- Standing tube in the middle of a robot's swivel joint. It leads 13 cables, a bundle 57 mm across, up through a greased gear room and keeps the grease off them.
- Datum: top of the deck that holds it, z up, mm.
- Deck: 90 H7 hole, z −24 to 0, open below.
- Hollow reducer shaft turning round it: 104 mm bore, z 8 to 145.
- Ball bearing 6818 (90 × 115 × 13), z 154 to 167. Its inner ring sits on the tube and must not slide down.
- Shaft seal, 90 mm, lip between z 216 and 228, turning at 20 rpm.
- Rubber grommet for a 76 mm hole, in the top end at about z 236.
- Gear force on the bearing: up to 3.0 kN, sideways.
- 300 needed a year.

The tube is a post held only at its foot, with a bearing 160 mm up and a seal above that. I turn it from thick-walled S355 tube. The 76 mm bore stays as drawn, since only cables and a grommet touch it.

The foot is 0.09 mm over its 90 mm hole, so the press fit holds it without screws in the grease room. Above the deck the outside grows to 94 mm. That land stops the tube on the deck and ends at z 154 in a 2 mm shoulder, on which the bearing's inner ring stands. It still leaves 5 mm all round inside the reducer shaft. From there up the tube is 90 mm, for bearing and seal.

At 3.0 kN the bending stress at the deck is 3,000 × 160 × 45 / 1.58 × 10⁶ = 14 MPa, taken on the 90 mm foot, and the bearing moves about 0.01 mm. The press seat and the seal's track are ground: the first for its fit, the second so that the lip doesn't wear or leak.

The seal is pushed on over the top end. A 90 mm seal needs a lead-in down to about 85.5 mm; a plain 0.5 mm chamfer would reach only 89 mm, and its edge could cut the lip or turn it over. So the tube's top 6 mm (z 230 to 236) taper from 90 to 85.5 mm, smooth and without a burr. The taper ends 2 mm above the seal.

The model, in FreeCAD:

```python
"""Cable tube. Its z = 0 is the tube's lower end, 30 below the top of the deck; BASE_TOP, DECK_BOSS_TOP, TUBE_FOOT and TUBE_TOP are heights above the robot's underside."""

import FreeCAD as App
import Part
from FreeCAD import Vector

LEAD_IN = 0.5
TIGHT = 0.09

BEARINGS = {"6818": (90, 115, 13)}
CENTRE_GEAR_HOLES_LEVEL = 97
BASE_TOP = 184
TUBE_D, TUBE_BORE, TUBE_FOOT, TUBE_TOP = 90, 76, 106, 372
DECK_BOSS_TOP = 136
CENTRE_GEAR_Z = BASE_TOP + CENTRE_GEAR_HOLES_LEVEL - 3
CENTRE_GEAR_WIDTH = 25
TUBE_BEARING_Z, TUBE_LAND = CENTRE_GEAR_Z + CENTRE_GEAR_WIDTH - BEARINGS["6818"][2], 94

boss_top = DECK_BOSS_TOP - TUBE_FOOT
land_top = TUBE_BEARING_Z - TUBE_FOOT
length = TUBE_TOP - TUBE_FOOT

SEAL_LEAD = [(TUBE_D, length - 6), (85.5, length)]  # the seal's lip is pushed on over this taper: smooth, without a burr

# Outside and bore as (diameter, z)
outside = [
    (TUBE_D + TIGHT - 2 * LEAD_IN, 0),
    (TUBE_D + TIGHT, LEAD_IN),
    (TUBE_D + TIGHT, boss_top),
    (TUBE_LAND - 2 * LEAD_IN, boss_top),
    (TUBE_LAND, boss_top + LEAD_IN),
    (TUBE_LAND, land_top - LEAD_IN),
    (TUBE_LAND - 2 * LEAD_IN, land_top),
    (TUBE_D, land_top),
] + SEAL_LEAD
bore = [
    (TUBE_BORE + 2 * LEAD_IN, 0),
    (TUBE_BORE, LEAD_IN),
    (TUBE_BORE, length - LEAD_IN),
    (TUBE_BORE + 2 * LEAD_IN, length),
]

points = [Vector(d / 2, 0, z) for d, z in outside + bore[::-1]]
section = Part.Face(Part.makePolygon(points + points[:1]))
tube = section.revolve(Vector(0, 0, 0), Vector(0, 0, 1), 360)

result = tube
Part.show(result)
```
